Warm air from a valve amplifier passes through the rear door of its wooden case, at two levels, and each level needs a guard that a 12 mm finger can't get through. A level has four openings side by side, each 30 mm wide and 86 mm high with 12 mm corner radii, at 55 mm pitch. Around them the door's inside has four pilot holes for 3.5 mm screws, on a rectangle of 214 × 90 mm centred on the group. A film reel hangs 9 mm from the inside of the door, so guard and fixings must stay under that. The amplifier draws 100 W, and the air moves only by its own warmth. 4,000 a year.

With no fan, open area matters as much as the finger. Holes of 5 mm at 7 mm pitch stop a 12 mm finger by a wide margin and leave 2 mm of steel between them. Each opening gets 4 × 12 holes. The 192 holes on a screen leave about 37 cm² open, allowing for a few that the rounded corners partly cover.

The holes are punched only where the door is open. Between the groups the sheet stays solid and keeps the screen flat. One plate of 230 × 106 mm covers all four openings, so a level needs four screws, through 4 mm holes.

It is 0.8 mm DC01 steel, turret punched and painted. With a 2.9 mm screw head it stands 3.7 mm off the door, well clear of the reel. Both levels use the same piece.

The model, in CadQuery:

```python
"""Vent screen."""

import cadquery as cq

VENT_PITCH = 55
SCREEN, SCREEN_T, SCREEN_PITCH, MESH_D, MESH_PITCH, MESH = (230, 106), 0.8, (214, 90), 5, 7, (4, 12)

mesh_points = [
    (
        VENT_PITCH * (vent - 1.5) + MESH_PITCH * (i - (MESH[0] - 1) / 2),
        MESH_PITCH * (j - (MESH[1] - 1) / 2),
    )
    for vent in range(4)
    for i in range(MESH[0])
    for j in range(MESH[1])
]

result = (
    cq.Workplane("XY")
    .rect(*SCREEN)
    .pushPoints(mesh_points)
    .circle(MESH_D / 2)
    .rarray(*SCREEN_PITCH, 2, 2)
    .circle(2)
    .extrude(SCREEN_T)
)
```
